- Holds a gas jet on the axis of a burner's mixing tube and feeds it.
- Datum: the burner drawer's left wall, outer face, and the tube's axis.
- Mixing tube: 18 outside, ends 3 outside the wall, and grows 2 further out when hot. It must stay guided.
- Jet: M8x1, 6 long, 1.2 bore, 10 mm hexagon.
- Supply: 6 mm tube from behind, M10x1 nut with olive in a 60° cone. On its way it passes another block, which ends 49 from the wall.
- Pressure test nipple: M10x1, facing forward, 16 from the wall, where an access hole is.
- Room: 73 out from the wall, 16 above the axis.
- Gas at 0.92 kPa; about 80 °C.
- 3,000 a year.

Four connections meet in a small space, which suits a solid block: 30 mm square 6061-T6 aluminium bar, sawn to 66 mm, then drilled, coned and tapped.

The length comes from the supply tube. Its port is 56 mm from the wall, so the tube passes 4 mm clear of the other block's end. The test port opposite is at 16 mm, behind its access hole.

A socket 18.2 mm wide and 6 mm deep guides the mixing tube. The tube enters by 3 mm, and its 2 mm of growth leaves 1 mm. The jet screws into the socket's floor, so jet and tube share one axis.

A 5 mm gallery joins the ports. Its area is 17 times the jet's, so it costs little pressure. Two blind M4 holes, set diagonally, take screws through the drawer's wall.

The part in CadQuery (millimetres):

```python
"""Front injector block."""

import math
import cadquery as cq

TUBE_D = 6
BLOCK = 30
FRONT_BLOCK_L = 66
BLOCK_SCREW = 10.5
TEST_PORT = 16
FRONT_PORT = 56
SOCKET_D, SOCKET_DEEP, GALLERY_D, GALLERY_END = 18.2, 6, 5, 7
PORT_THREAD, JET_THREAD, M4_THREAD = (10, 1, 7), (8, 1, 7.5), (4, 0.7, 8.5)  # diameter, pitch, depth
TUBE_SEAT, CONE_D, CONE_Z, CONE_ANGLE = (6.1, BLOCK / 2), 8, 9.2, 60  # the olive's cone, for 6 mm compression fittings
RIGHT = (1, 0, 0)
FRONT = (0, -1, 0)
BACK = (0, 1, 0)
SIGNS = (-1, 1)


def seat(point, way):
    """A place on a face, as a profile plane with y pointing out of it."""
    up = cq.Vector(0, 0, 1)
    return cq.Plane(origin=point, xDir=cq.Vector(*way).cross(up), normal=up)


def turned(place, *profile):
    """A body of revolution about the y of its place, from its corners as radius and height."""
    return cq.Workplane(place).polyline(profile).close().revolve(360, (0, 0, 0), (0, 1, 0))


def point_depth(d, depth):
    """How deep the tip of a 118 degree drill goes."""
    return depth + d / 2 / math.tan(math.radians(59))


def drill(place, d, depth):
    """Blind hole that ends in a 118 degree point."""
    return turned(place, (0, 0), (0, -point_depth(d, depth)), (d / 2, -depth), (d / 2, 0))


def tap(place, d, pitch, depth):
    core, deep = d - pitch, depth + 1.5 * pitch + 0.1
    return turned(
        place,
        (0, 0),
        (0, -point_depth(core, deep)),
        (core / 2, -deep),
        (core / 2, -depth),
        (d / 2, -depth),
        (d / 2, 0),
    )


def cone_depth(r):
    """How deep in a tube port the olive's cone has this radius."""
    return CONE_Z + (CONE_D / 2 - r) / math.tan(math.radians(CONE_ANGLE / 2))


def tube_port(place, depth=TUBE_SEAT[1]):
    """M10x1 port for a 6 mm tube: the cone closes the olive on it."""
    cone = turned(
        place,
        (0, 0),
        (0, -cone_depth(TUBE_D / 2)),
        (TUBE_D / 2, -cone_depth(TUBE_D / 2)),
        (CONE_D / 2, -CONE_Z),
        (CONE_D / 2, 0),
    )
    return tap(place, *PORT_THREAD).union(drill(place, TUBE_SEAT[0], depth)).union(cone)


long = FRONT_BLOCK_L

block = (
    cq.Workplane("XY")
    .box(long, BLOCK, BLOCK)
    .translate((-long / 2, 0, 0))
    .cut(cq.Workplane("YZ").circle(SOCKET_D / 2).extrude(-SOCKET_DEEP))  # the mixing tube slides in it as it warms
    .cut(drill(seat((0, 0, 0), RIGHT), GALLERY_D, long - GALLERY_END))
    .cut(tap(seat((-SOCKET_DEEP, 0, 0), RIGHT), *JET_THREAD))
)
for s in SIGNS:
    block = block.cut(tap(seat((0, s * BLOCK_SCREW, s * BLOCK_SCREW), RIGHT), *M4_THREAD))
block = block.cut(tube_port(seat((-FRONT_PORT, BLOCK / 2, 0), BACK)))
block = block.cut(tube_port(seat((-TEST_PORT, -BLOCK / 2, 0), FRONT)))

result = block
```
